Three motor phases and the protective earth pass from soldered leads to a plug through four equal pins. Design that pin. Distances start where it seats on the back of a plastic insert, positive toward the plug.

- Insert: PBT with 30% glass fibre; a 2.35 mm hole, 5.7 mm long. The pin is pushed in from behind to a positive stop and must stay put without glue.
- Space behind the seat: a round chamber, 3.1 mm wide at the seat and 7.1 mm deep. The pin must end at least 3 mm inside its mouth, for insulation at 400 V.
- At the earth position, a spring eye with a 2.45 mm bore lies between pin and insert.
- Plug socket: for a 2 mm pin with its tip at 14.5 mm.
- Lead: AWG22, about 0.8 mm across the bare strands, soldered on before the pin is fitted.
- Current: 1.5 A continuous, 8 A peak.
- Plugged and unplugged during service.
- Volume: 40,000 a year.

At 40,000 a year, the process decides the shape. The pin holds about 66 mm³ of brass; turned from 3 mm bar, 18 mm long, it would start as 127 mm³ and lose nearly half as chips. Cold heading from wire avoids that. C260 brass is ductile enough for it, and the single collar only has to grow from 2.4 to 3 mm.

The collar, 0.8 mm thick, is the stop. Ahead of it, the shank has a fine straight knurl of 24 crests, 2.4 mm over the crests and 2.3 mm at the roots, which still passes the spring eye. A smooth 2.4 mm shank can't be trusted to stay put: its 0.05 mm of interference stretches the 2.35 mm hole by 2.1%, close to the 2.5% or so at which the insert's plastic breaks, and plugging pushes the pin back, away from its stop. With the knurl, only the crests bite into the plastic, and the hole stretches by 0.8% on average. The knurl is straight so that the heading die can form it, and so that each crest keeps to its own groove as the pin goes in; the points of a diamond knurl would plough the whole bore.

The grip is enough even if half of that stretch is lost where the crests cut in, and heat and creep bring the plastic's stiffness down to 3,000 N/mm². In a wall of twice the hole's diameter, the remaining 0.4% gives 3,000 × 0.004 / 2.05, or about 6 N/mm². On the 35 mm² of bore at the earth position, the shortest, and with a friction of 0.2, that holds about 40 N. Plugging a 2 mm pin takes some 10 N. The 2 mm pin goes through the hole freely, and a 0.5 mm cone then leads the shank in. The tip is tapered over 1 mm to find the socket.

The tail ends 3.5 mm behind the seat, so 3.6 mm of chamber remains beyond it. Its solder cup is 1.2 mm wide and 2 mm deep, which takes the strands with room for solder.

The 2 mm pin is the smallest section: 8 A over 3.14 mm² is 2.5 A/mm². Gold plating keeps the contact surface clean through repeated plugging.

CAD program (CadQuery, mm):

```python
"""Thick contact."""

import cadquery as cq

INSERT_BACK, INSERT_FLOOR, PIN_TIP, PIN_COLLAR, PIN_TAIL, CUP_DEPTH = 1.5, 5.5, 14.3, 0.8, 3.5, 2  # depths
THICK_PIN = (2, 3, 2.4, 1.2)
KNURL = (24, 2.3, 0.17)  # crests, diameter at the roots, radius of the flutes
EARTH_LEAD = 1.2
BOND_T = 0.5
PHASE_SEAT = INSERT_BACK - BOND_T - EARTH_LEAD

d, collar, shank, cup = THICK_PIN
crests, root, flute = KNURL
tip, floor = PIN_TIP - PHASE_SEAT, INSERT_FLOOR - PHASE_SEAT

outline = [
    (d / 5, tip), (d / 2, tip - d / 2), (d / 2, floor), (shank / 2, floor - 0.5), (shank / 2, 0),
    (collar / 2, 0), (collar / 2, -PIN_COLLAR), (shank / 2, -PIN_COLLAR), (shank / 2, -PIN_TAIL),
]

pin = (
    cq.Workplane("XZ")
    .polyline([(0, tip), *outline, (0, -PIN_TAIL)])
    .close()
    .revolve(360, (0, 0, 0), (0, 1, 0))
)
bore = cq.Workplane("XY", origin=(0, 0, -PIN_TAIL)).circle(cup / 2).extrude(CUP_DEPTH)

# the flutes run out through the cone, so that no full ring goes ahead of the crests
flutes = (
    cq.Workplane("XY")
    .polarArray(root / 2 + flute, 180 / crests, 360, crests)
    .circle(flute)
    .extrude(floor)
)

result = pin.cut(bore).cut(flutes)
```
